At the outer end of each driven AGV wheel, a splined half shaft comes through a flange. We need a cover that keeps dust and washing water out of the spline and stops the shaft from sliding either way.

- Flange: a recess of Ø70, 2 mm deep, with three M5 threads on a Ø54 circle in its floor.
- Shaft: its end is level with the recess floor and has an M8 thread on the axis, 16 mm deep.

Shaft and flange turn together, so there is no rubbing, and the shaft carries no real end load. The cover is the wheel's outermost point and may brush against things, so nothing should catch. It comes off at every wheel change. Two per module, 200 a year.

The cap is a turned disc of C45, Ø69.9 × 6 mm, blackened. It drops into the Ø70 recess with 0.1 mm of play and comes out once the screws are off and a tap on its rim has broken the sealant.

All four screws are countersunk, so nothing stands out to catch. The one in the middle, M8, pulls the shaft's end against the cap. The three M5 hold the cap to the flange. Together they fix the shaft in both directions.

The M8 head sets the thickness. Its countersink is 4.5 mm deep, and 6 mm leaves 1.5 mm of plain hole under it. In a 4 mm sheet it would break through.

The cap stands 4 mm proud of the flange, with a 1 mm chamfer round its outer edge. A 0.5 mm chamfer underneath leads it into the recess.

Steel on steel alone keeps out dust but not washing water, which can creep in round the rim and past the screw heads. So the cap is fitted with a 2 mm bead of non-hardening sealant on the recess floor, in a closed ring outside the M5 holes, where the floor is 35 - 27 - 2.5 = 5.5 mm wide, and with more of it under all four heads. The screws press the bead flat, and the cap still seats on the floor. At every wheel change the old sealant is wiped off and fresh put on.

CAD program (FreeCAD, mm):

```python
"""Hub cap, fitted with non-hardening sealant on the recess floor and under its screw heads."""

import math
import FreeCAD as App
import Part
from FreeCAD import Vector


def polar(radius, angle):
    return radius * math.cos(math.radians(angle)), radius * math.sin(math.radians(angle))


def circle_of(count, diameter, start=0):
    return [polar(diameter / 2, start + 360 * k / count) for k in range(count)]


CLEARANCE = {2.5: 2.7, 3: 3.4, 4: 4.5, 5: 5.5, 6: 6.6, 8: 9, 10: 11, 12: 13.5}
COUNTERSINK = 2.24  # ISO 10642: head over thread
EDGE = 0.5
HUB_CAP_D = 70
HUB_CAP_T = 6
HUB_CAP_SCREWS = circle_of(3, 54)


def countersunk(size, depth):
    """What a tool takes out of a hole whose mouth is at z = 0."""
    head = COUNTERSINK * size
    sink = (head - CLEARANCE[size]) / 2
    shank = Part.makeCylinder(CLEARANCE[size] / 2, depth - sink, Vector(0, 0, -depth))
    cone = Part.makeCone(CLEARANCE[size] / 2, head / 2, sink, Vector(0, 0, -sink))
    return shank.fuse(cone)


def holes(part, tool, points, z):
    return part.cut([tool.translated(Vector(x, y, z)) for x, y in points])


MIDDLE = [(0, 0)]

cap = Part.makeCylinder((HUB_CAP_D - 0.1) / 2, HUB_CAP_T)
cap = cap.makeChamfer(EDGE, [e for e in cap.Edges if e.CenterOfMass.z < 0.01])
cap = cap.makeChamfer(1, [e for e in cap.Edges if e.CenterOfMass.z > HUB_CAP_T - 0.01])
cap = holes(cap, countersunk(8, HUB_CAP_T), MIDDLE, HUB_CAP_T)
cap = holes(cap, countersunk(5, HUB_CAP_T), HUB_CAP_SCREWS, HUB_CAP_T)

result = cap.removeSplitter()
Part.show(result)
```
